This disc leads the way for a pool cleaner that hops along the floor in +y. It must climb drain covers up to 25 mm high in the middle 120 mm of its path, and bend up some 44° beyond y = 140.

From the floor, z = 0, with x across:

- Under the foot it is clamped between flat faces at z = 10.5 and 13.5, over x ±90 and y -12 to 62.
- Leave a water passage of 50 x 38 mm, centred at y = 36, and eight tab openings: x 83.5 to 90 and 48.5 to 55 on both sides, 16.2 mm long, at y = 19 and 46.
- Another disc lies on its flanks up to y = 136, outside a line from |x| = 92 at y = 72 to |x| = 118 at y = 126.
- Above it is the keel's strap, rising from z = 27 at y = 103 to z = 40 at y = 127, with a 4 mm slot along the middle. Out of the water the keel must rest on this disc, up to 14 N, and the slot should keep the disc in line.

60,000 a year; chlorinated water, vinyl liners.

Obstacles decide the leading edge. Eleven fins fan out along it. The underside of the middle one rises from the floor to 34 mm over a reach of 38 mm, so a drain cover meets a ramp; at x = ±66 the ramp still reaches 30 mm. The fins are 2.8 mm thick at the base and thin upward for the mould.

Moulded TPU, 3 mm thick, fills the clamped gap exactly and bends ahead of the foot without a hinge. The edge is scalloped between the fins.

A post 22 mm wide and 4 mm thick stands at y = 107 to 111. It ends at z = 29, just under the strap, and two gussets brace it. At 14 N it carries about 0.2 MPa. A thin head goes on up through the 4 mm slot and guides the disc sideways while leaving it free to drop; it can't rise here, because the post's top then meets the strap. An opening in the disc under this head lets a blade of the core form it, so the mould needs no slide.

CAD program (CadQuery, mm):

```python
"""Finned disc."""

import math
import cadquery as cq

DRAFT = 1
SIDES = (1, -1)
DISC_T, GROOVE_DEPTH, GROOVE_W = 3, 0.6, 1.6
BLUE_DOME = [(220, 200, 70, 3), (193, 160, 62, 5.8), (167, 121, 50, 10.3), (143, 87, 38, 14.9), (125, 64, 32, 16.5)]
GREY_DOME = [(186, 165, 60, 3), (172, 140, 55, 4), (156, 110, 48, 7.3), (138, 82, 38, 11.6), (122, 62, 32, 13.5)]
HOLE_D = 5.5
FIN_T, FIN_FAN, SCALLOP = 2.8, 4.8, 6
FINS = [(0, 213, 58, 38, 37), (34, 210, 58, 38, 36), (66, 202, 57, 37, 33), (97, 191, 52, 32, 28),
        (125, 175, 40, 25, 22), (152, 152, 17, 17, 15)]  # x, y at the edge, root, reach, height
GREY_SIDE = [(160, 133), (167, 104), (152, 62), (104, 34)]  # lies under the blue disc
GREY_HOLES = [(32, 152), (95, 121)]
GREY_SLITS = [((17, 112), (19, 131)), ((50, 108), (55, 128)), ((76, 113), (82, 129)), ((94, 97), (105, 112))]
GREY_LINES = [[(19, 131), (21, 146), (22, 162)], [(55, 128), (56.5, 138), (57, 148)], [(82, 129), (84, 136), (85, 143)],
              [(105, 112), (110, 125), (113, 139)], [(94, 97), (88, 91), (81, 86)]]
POST_Y, POST_W, POST_T, POST_TOP = 111, 22, 4, 29  # the post on which the keel rests out of the water
POST_HEAD = [(105, 31), (108, 37.5), (115, 42.5), (121, 41.5)]  # y, z: it stands through a slot in the keel strap
RAMP_X, RAMP = 24, [(73, 17), (83, 18.5), (91, 9.5)]  # two ribs ahead of the foot: y, z
SOLE_Z = BLUE_DOME[-1][3] + 1.5
FOOT_HALF = 97
FOOT_FRONT = -19
FOOT_CORNER = 8
THROAT = (50, 38, 36)  # the opening in both discs: width, length, centre y
PAD_HALF = 90
TAB_Y = (19, 46)
TAB_W = 16
TAB_T = 4.5
TAB_BARB = 1.8
INNER_TAB_X = 48.5  # four more tabs, whose barbs face the throat


def chain(*runs, z=0.0):
    """A closed outline: each run of points is a line or a spline, and straight lines close the gaps."""
    end = runs[0][0]
    outline = cq.Workplane("XY", origin=(0, 0, z)).moveTo(*end)
    for run in runs:
        if math.dist(end, run[0]) > 1e-6:
            outline = outline.lineTo(*run[0])
        if len(run) == 2:
            outline = outline.lineTo(*run[1])
        elif len(run) > 2:
            outline = outline.spline(run[1:], includeCurrent=True)
        end = run[-1]
    return outline.close()


def corners(*points):
    return [[p] for p in points]


def both_sides(runs):
    """The runs of half an outline, with their mirror image."""
    return [*runs, *([(-x, y) for x, y in run[::-1]] for run in runs[::-1])]


def blade(plane, thick, *runs, draft=0.7):
    """A rib on an outline in an upright plane; it is thick across at the plane's X axis, and thins upward."""
    top = thick / 2 - 80 * math.tan(math.radians(draft))
    wedge = (
        cq.Workplane("ZY", origin=(200, 0, 0))
        .polyline([(-thick / 2, 0), (thick / 2, 0), (top, 80), (-top, 80)])
        .close()
        .extrude(400)
    )
    rib = chain(*runs, z=-thick).extrude(2 * thick).intersect(wedge)
    return rib.val().moved(cq.Location(plane))


def dome(rings, lift=0.0):
    """All that lies under a disc's upper face, raised by lift."""
    ovals = []
    for a, b, y, z in rings:
        points = [cq.Vector(a * math.sin(t), y + b * math.cos(t), z + lift) for t in (k * math.pi / 8 for k in range(16))]
        ovals.append(cq.Wire.assembleEdges([cq.Edge.makeSpline(points, periodic=True, parameters=list(range(17)))]))
    floor = cq.Workplane("XY", origin=(-320, -290, rings[0][3] + lift - 60)).box(640, 640, 60, centered=False)
    return floor.union(cq.Workplane(obj=cq.Solid.makeLoft(ovals)))


def tabs():
    """For each of the footpad's tabs: x of the face under its barb, y, and the way along x that the barb points."""
    return [(side * x, y, side * way) for x, way in ((PAD_HALF, 1), (INNER_TAB_X, -1)) for side in SIDES for y in TAB_Y]


def tab_slots():
    wide = TAB_T + TAB_BARB + 0.5
    return (
        cq.Workplane("XY")
        .pushPoints([(x + way * (0.2 - wide / 2), y) for x, y, way in tabs()])
        .rect(wide, TAB_W + 0.4)
        .extrude(SOLE_Z)
    )


def throat():
    return (
        cq.Workplane("XY", origin=(0, THROAT[2], 0))
        .rect(THROAT[0], THROAT[1])
        .extrude(SOLE_Z)
        .edges("|Z")
        .fillet(8)
    )


def fin_planes():
    """For each fin: its plane, with the origin on the disc's edge and X outward, and its sizes."""
    for k, (x, y, *sizes) in enumerate(FINS):
        for side in SIDES[:1 + bool(k)]:
            angle = math.radians(side * k * FIN_FAN)
            out = cq.Vector(math.sin(angle), math.cos(angle), 0)
            yield cq.Plane(origin=(side * x, y, 0), xDir=out, normal=out.cross(cq.Vector(0, 0, 1))), *sizes


def fin_underside(reach, high):
    return [(reach, high - 3), (reach * 0.66, high * 0.42), (-1, 0.4)]


def post_head_underside():
    """From the head's tip back to the post, and down a rib on it: y, z."""
    return [(POST_HEAD[-1][0], POST_HEAD[-1][1] - 2), (POST_Y + 1.5, POST_TOP + 2), (POST_Y + 1, 1)]


edge = [cq.Vector(x, y, 0) for x, y, *_ in FINS]
shoulder = cq.Vector(FIN_T * 0.7, 0, 0)
scallops = [[p.toTuple()[:2] for p in (a + shoulder,
                                       (a + b) * 0.5 + (b - a).normalized().cross(cq.Vector(0, 0, 1)) * (SCALLOP * 0.6),
                                       b - shoulder)]
            for a, b in zip(edge, edge[1:])]
last = (edge[-1] + shoulder).toTuple()[:2]
hidden = corners((FOOT_HALF - 2, 24), (FOOT_HALF - 2, FOOT_CORNER + 1))

ribs = cq.Workplane("XY")
for plane, root, reach, high in fin_planes():
    ribs = ribs.union(blade(
        plane, FIN_T,
        [(-root, 3.6), (-root * 0.4, 4 + high * 0.2), (reach * 0.3, high * 0.66), (reach - 4, high - 0.5)],
        [(reach - 4, high - 0.5), (reach - 1.2, high - 0.6), (reach, high - 3)],
        fin_underside(reach, high), [(-root, 0.4)]))
for side in SIDES:  # gussets of the post
    ribs = ribs.union(blade(
        cq.Plane.named("YZ", origin=(side * (POST_W / 2 - 2.2), 0, 0)), FIN_T,
        *corners((POST_Y - 21, 1), (POST_Y - 2, 1), (POST_Y - 2, POST_TOP - 2), (POST_Y - 7, POST_TOP - 3.5), (POST_Y - 20.5, 11.5))))
    ribs = ribs.union(blade(
        cq.Plane.named("YZ", origin=(side * RAMP_X, 0, 0)), FIN_T,
        *corners((RAMP[0][0] - 0.3, 1), (RAMP[-1][0] + 0.2, 1), *RAMP[::-1])))
ribs = ribs.union(blade(cq.Plane.named("YZ"), FIN_T + 0.6, POST_HEAD,
                        *corners(*post_head_underside(), (POST_HEAD[0][0] - 0.6, 1))))

grooves = cq.Workplane("XY")
for start, middle, end in GREY_LINES:
    grooves = grooves.union(
        cq.Workplane("XY").moveTo(*start).threePointArc(middle, end).offset2D(GROOVE_W / 2).extrude(SOLE_Z))
grooves = grooves.mirror("YZ", union=True).cut(dome(GREY_DOME, -GROOVE_DEPTH))

outline = chain(*both_sides([*scallops, [last, *GREY_SIDE], *hidden,
                             [(FOOT_HALF - 2, FOOT_CORNER + 1), (50, FOOT_FRONT + 9), (0, FOOT_FRONT + 3)]]), z=-1)
outline = outline.pushPoints([(side * x, y) for side in SIDES for x, y in GREY_HOLES]).circle(HOLE_D / 2)
for side in SIDES:
    for (x0, y0), (x1, y1) in GREY_SLITS:
        outline = outline.moveTo(side * (x0 + x1) / 2, (y0 + y1) / 2).slot2D(
            math.hypot(x1 - x0, y1 - y0) + 2.2, 2.2, math.degrees(math.atan2(y1 - y0, side * (x1 - x0))))
core_y = (POST_Y + 0.7, POST_HEAD[-1][0] + 1)
outline = outline.moveTo(0, sum(core_y) / 2).rect(2 * FIN_T, core_y[1] - core_y[0])  # for a core

post = (
    cq.Workplane("XY", origin=(0, POST_Y - POST_T / 2, 1))
    .rect(POST_W, POST_T)
    .extrude(POST_TOP - 1, taper=DRAFT)
)
disc = (
    outline.extrude(SOLE_Z)
    .intersect(dome(GREY_DOME))
    .cut(grooves)
    .union(ribs)
    .union(post)
    .cut(dome(GREY_DOME, -DISC_T))
    .cut(throat())
    .cut(tab_slots())
)

result = disc
```
